This pipe joins two G3/4 unions (ISO 228-1, flat washers), at most 140 mm apart, and carries the sensor of an indoor gas meter; 3,000 are needed a year. From its axis and mid-length, the sensor's Ø28 flange seats at z 15 over an 11 × 1.5 O-ring, with a Ø9.9 stem down to z 7 and four M3 screws at x −8 and 9, y ±6; each mouth takes a 16 × 1.5 O-ring, an 18.8 × 0.6 screen and a 19 × 1 DIN 472 circlip, the inlet, at −x, also an 18.8 × 14 honeycomb, with Ø16 openings. The case has its bed at z −16, jaws for a 32 mm hexagon, M4 screws at x −24 and 20, y ±6, reaching 4 mm in, and end caps from x ±44 to ±46.5 with Ø28.8 holes, while the pipe carries oxygen at 15 bar and must bear 25 bar and 50 Nm from either union.

Oxygen, pressure and union torque point to 316L, which electropolishes clean and needs no plating. The jaws ask for a hexagon, so I turn 32 mm hexagon bar and get the case's bed for nothing.

One 16 mm bore runs through, matching the inserts. Both mouths open to 19 mm, 4.85 mm deep at the outlet and 18.85 mm at the inlet, where the honeycomb goes. These depths squeeze each O-ring by 0.25 mm behind its circlip.

Under the thread root (Ø24.1) the circlip groove leaves 2 mm of wall. At 25 bar the hoop stress there is 2.5 × 10 / 2 = 12.5 MPa, so pressure is no problem.

A milled flat at z 15 seats the sensor. Its Ø14 counterbore is 1.15 mm deep and squeezes the ring 23%. All screw holes are blind and stay at least 1.7 mm from the bore. Collars of Ø28 end at x ±47, 0.5 mm proud of the caps, so a deep fitting stops on steel. The pipe is 122 mm long.

The model, in build123d:

```python
"""Flow body."""

import math
from build123d import *

DOWN = (Align.CENTER, Align.CENTER, Align.MAX)
DRILL_POINT = 140
M3, M4 = 3, 4
PITCH = {M3: 0.5, M4: 0.7}
LENGTH = 88
CAP_T = 2.5
PORT_D = 26.44
PORT_END = 61
RELIEF_D, RELIEF_L = 23.8, 2.5
PORT_CHAMFER = (PORT_D - RELIEF_D) / 2
HEX, HEX_END, HEX_FACE_D, HEX_CHAMFER, COLLAR_D = 32, LENGTH / 2 - 0.5, 31, 3.5, 28
CAP_END = LENGTH / 2 + CAP_T
COLLAR_END = CAP_END + 0.5  # a deep fitting stops on steel
MOUTH_D, MOUTH_BREAK, GROOVE_D, GROOVE_W, GROOVE_AT = 19, 0.2, 20, 1.1, 2  # DIN 472 groove
BORE_D, SEAT_Z, OPENING_D = 16, 15, 10
RING_CORD, GLAND_D, GLAND_DEPTH = 1.5, 14, 1.15  # the probe's face seal
SEAT_SCREWS, SEAT_TAP, SEAT_DRILL = [(x, side * 6) for x in (-8, 9) for side in (-1, 1)], 5, 6.2
BACK_SCREWS, BACK_TAP, BACK_DRILL = [(x, side * 6) for x in (-24, 20) for side in (-1, 1)], 6.2, 7.3
CLIP_T = 1
SCREEN_T = 0.6
SQUEEZE = 0.25
COMB_L = 14
CLIP_X = PORT_END - GROOVE_AT - CLIP_T
SCREEN_X = CLIP_X - SCREEN_T
STEP_X = SCREEN_X - RING_CORD + SQUEEZE
COMB_X = STEP_X - COMB_L


def drilled(d, depth):
    """A blind hole below z = 0 that ends in the drill's point."""
    with BuildPart(mode=Mode.PRIVATE) as hole:
        Cylinder(d / 2, depth, align=DOWN)
        with Locations((0, 0, -depth)):
            Cone(0, d / 2, d / 2 / math.tan(math.radians(DRILL_POINT / 2)), align=DOWN)
    return hole.part


outside = [(HEX_END - HEX_CHAMFER, HEX_FACE_D / 2 + HEX_CHAMFER), (HEX_END, HEX_FACE_D / 2), (HEX_END, COLLAR_D / 2),
           (COLLAR_END, COLLAR_D / 2), (COLLAR_END, RELIEF_D / 2), (COLLAR_END + RELIEF_L, RELIEF_D / 2),
           (COLLAR_END + RELIEF_L + PORT_CHAMFER, PORT_D / 2), (PORT_END - PORT_CHAMFER, PORT_D / 2), (PORT_END, RELIEF_D / 2)]
mouth = [(PORT_END, MOUTH_D / 2 + MOUTH_BREAK), (PORT_END - MOUTH_BREAK, MOUTH_D / 2)]
inlet, outlet = [outside + mouth + [(x, MOUTH_D / 2), (x, BORE_D / 2)] for x in (COMB_X, STEP_X)]
with BuildPart() as body:
    with BuildSketch(Plane.YZ):
        RegularPolygon(HEX / 2, 6, major_radius=False)
    extrude(amount=PORT_END, both=True)
    with BuildSketch():
        Polygon(*outlet[::-1], *[(-x, r) for x, r in inlet], align=None)
        with GridLocations(2 * (PORT_END - GROOVE_AT) - GROOVE_W, 0, 2, 1):
            Rectangle(GROOVE_W, GROOVE_D, mode=Mode.SUBTRACT)
    revolve(axis=Axis.X, mode=Mode.INTERSECT)
    split(bisect_by=Plane.XY.offset(SEAT_Z), keep=Keep.BOTTOM)
    with Locations((0, 0, SEAT_Z)):
        CounterBoreHole(OPENING_D / 2, GLAND_D / 2, GLAND_DEPTH, SEAT_Z)
        with Locations(*SEAT_SCREWS):
            Hole(M3 / 2, SEAT_TAP)
            add(drilled(M3 - PITCH[M3], SEAT_DRILL), mode=Mode.SUBTRACT)
    with Locations(Location((0, 0, -HEX / 2), (180, 0, 0))), Locations(*BACK_SCREWS):
        Hole(M4 / 2, BACK_TAP)
        add(drilled(M4 - PITCH[M4], BACK_DRILL), mode=Mode.SUBTRACT)

result = body.part
```
